- Side wall of a desk robot's hood, 160 mm deep and 110 high. The hood lifts straight up off the frame with the robot's arm still in place.
- Datum: front edge and lower edge.
- The front and top panels, both 5 mm thick, are glued to it. Their ends stop 1.5 mm short of the hood's outer side face, and their cut edges should not show from the side.
- A servo's flange, 12.2 mm wide, reaches into the wall, centred 36 mm back and from 16.6 to 48.8 mm up. The output shaft comes out 38 mm up.
- Two screw pads with spigots 10 mm across and 5 long are glued in, 20 and 90 mm back and 80 up. They take the screws' force.
- White, indoors, light.
- One of this hand a year.

Hidden edges decide how this wall is made. If the front and top simply lay on its edges, their raw foam would show. So I rout a rebate 5 mm wide and 3.5 deep along the front and top edges of a 5 mm foam board. The outer paper and a little foam, 1.5 mm together, remain as a lip over the neighbours' ends. A laser wouldn't hold that depth evenly in foam, so this panel goes on the router.

The hood lifts past a fixed servo, so the opening has to run out through the lower edge. It is a 14 mm slot, 0.9 mm clear of the flange at each side, with a round top 54 mm up. Its mouth is flared by 2 mm to find the servo when the hood is lowered.

Two 10.4 mm holes take the pads' spigots, with room for glue.

The model, in build123d:

```python
"""Left panel. Inner face up: x runs to the rear from the front edge, y up from the desk, which lies 10 mm below the lower edge. Its rebates take the front and top panels."""

from build123d import *

HEIGHT = 110
FOAM = 5
DEPTH = 160
LIP = 1.5  # the outer paper and the foam on it, which a side panel keeps beside its rebates
SKIRT = 10  # the hood's lower edge above the desk
TOP = SKIRT + HEIGHT
SLOT_W, SLOT_Z, SLOT_FLARE = 14, 57, 2  # open below, so that the hood lifts off past servos and arms
HOOD_SCREWS = [(20, 90), (90, 90)]  # x, y in each side
SPIGOT_D = 10
JOINT_PLAY = 0.4
AXIS_Y = 36

with BuildPart() as panel:
    with BuildSketch() as outline:
        with Locations((DEPTH / 2, SKIRT + HEIGHT / 2)):
            Rectangle(DEPTH, HEIGHT)
        with Locations((AXIS_Y, SKIRT)):
            SlotCenterToCenter(2 * (SLOT_Z - SKIRT), SLOT_W, rotation=90, mode=Mode.SUBTRACT)
        chamfer(outline.vertices().group_by(Axis.Y)[0].sort_by(Axis.X)[1:3], SLOT_FLARE)
        with Locations(HOOD_SCREWS):
            Circle((SPIGOT_D + JOINT_PLAY) / 2, mode=Mode.SUBTRACT)
    extrude(amount=FOAM)
    with BuildSketch(Plane.XY.offset(LIP)):
        with Locations((FOAM / 2, SKIRT + HEIGHT / 2)):
            Rectangle(FOAM, HEIGHT)
        with Locations((DEPTH / 2, TOP - FOAM / 2)):
            Rectangle(DEPTH, FOAM)
    extrude(amount=FOAM, mode=Mode.SUBTRACT)

result = panel.part
```
